The back wall of a pool robot's filter basket has windows, and this sheet closes them against grit.

- Eight windows, each 30 wide and 46 high. Centres at 18.5 and 55.5 mm on either side of the middle, in two rows 31 and 85 below the rim.
- The polypropylene wall, 2 thick, is moulded round the sheet, which lies flush with its inner face.
- The wall's flat inner part is 154 wide and 116 high.
- Must hold back grit of 0.3 mm and pass water at about 0.2 m/s.
- Rinsed with a garden hose; chlorinated water.
- 30,000 a year.

One sheet over all eight windows is quicker to lay in a mould than eight small ones, and it can't be mixed up. The cloth is woven polyester with openings of 250 micron, just finer than the grit it must stop. Polyester also survives the hot polypropylene that flows round it.

The windows together span 141 × 100. The melt needs a margin to grip, so I add 4 mm on every side, which makes 149 × 108. That still lies within the wall's flat part, with 2.5 to spare on the left and right. Beyond that, the sheet would run into the rounded corners and crease.

The cloth is 0.3 thick, which leaves 1.7 of the wall behind it. Die-cutting suits a flat shape like this, and the corners get a radius of 2.

The model, in build123d:

```python
"""Rear mesh. The origin is the sheet's middle, 58 below the basket's rim; y points up, and z outward from the wall's inner face."""

import math
from build123d import *

DRAFT = 1.0
BASKET_W, BASKET_Y, BASKET_STEP_Y, BASKET_WALL = 168, (-150, -25), -130, 2
BASKET_TOP = 138
MESH_T = 0.3


def lean(height, angle=DRAFT):
    return abs(height) * math.tan(math.radians(angle))


def drawn(sketch, z0, z1, draft=DRAFT):
    """The sketch, lying at z0, drawn to z1; it narrows by the draft."""
    face = sketch.face().moved(Pos(0, 0, z0))
    face = face if face.normal_at().Z * (z1 - z0) > 0 else -face
    return Solid.extrude_taper(face, (0, 0, z1 - z0), draft) if draft else Solid.extrude(face, (0, 0, z1 - z0))


def oblong(width, length, radius, at=(0, 0)):
    with BuildSketch() as sketch:
        with Locations(at[:2]):
            RectangleRounded(width, length, radius) if radius > 0 else Rectangle(width, length)
    return sketch.sketch


def pad(width, length, radius, z0, z1, at=(0, 0), draft=DRAFT):
    """A block with round corners, of that size at z0; it narrows toward z1 by the draft, or widens if that is negative."""
    if draft < 0:
        grow = lean(z1 - z0, -draft)
        return pad(width + 2 * grow, length + 2 * grow, radius and radius + grow, z1, z0, at, -draft)
    return drawn(oblong(width, length, radius, at), z0, z1, draft)


def basket_walls():
    """The walls that have windows: for each, the place of its inner face (z outward, y up from the rim), its windows and its mesh."""
    def wall(x, y, angle):
        return Pos(x, y, BASKET_TOP) * Rot(0, 0, angle) * Rot(90 + DRAFT, 0, 0) * Pos(0, 0, -BASKET_WALL - lean(BASKET_WALL))

    flank = lambda s: (wall(s * BASKET_W / 2, -74, 90 * s), [(s * -12, -28, 38, 40), (s * -12, -74, 38, 38)], (s * -12, -50.5, 46, 93))
    return {"rear": (wall(0, BASKET_Y[1], 180), [(x, y, 30, 46) for x in (-55.5, -18.5, 18.5, 55.5) for y in (-31, -85)], (0, -58, 149, 108)),
            "upper": (wall(0, BASKET_Y[0], 0), [(x, -27, 34, 38) for x in (-21, 21)], (0, -27, 84, 46)),
            "lower": (wall(0, BASKET_STEP_Y, 0), [(x, -75, 26, 30) for x in (-49.5, -16.5, 16.5, 49.5)], (0, -75, 133, 38)),
            "left": flank(1), "right": flank(-1)}


def mesh_sheet(name, proud=0):
    return pad(*basket_walls()[name][2][2:], 2, -proud, MESH_T, draft=0)


name = "rear"

with BuildPart() as sheet:
    add(mesh_sheet(name))

result = sheet.part
```
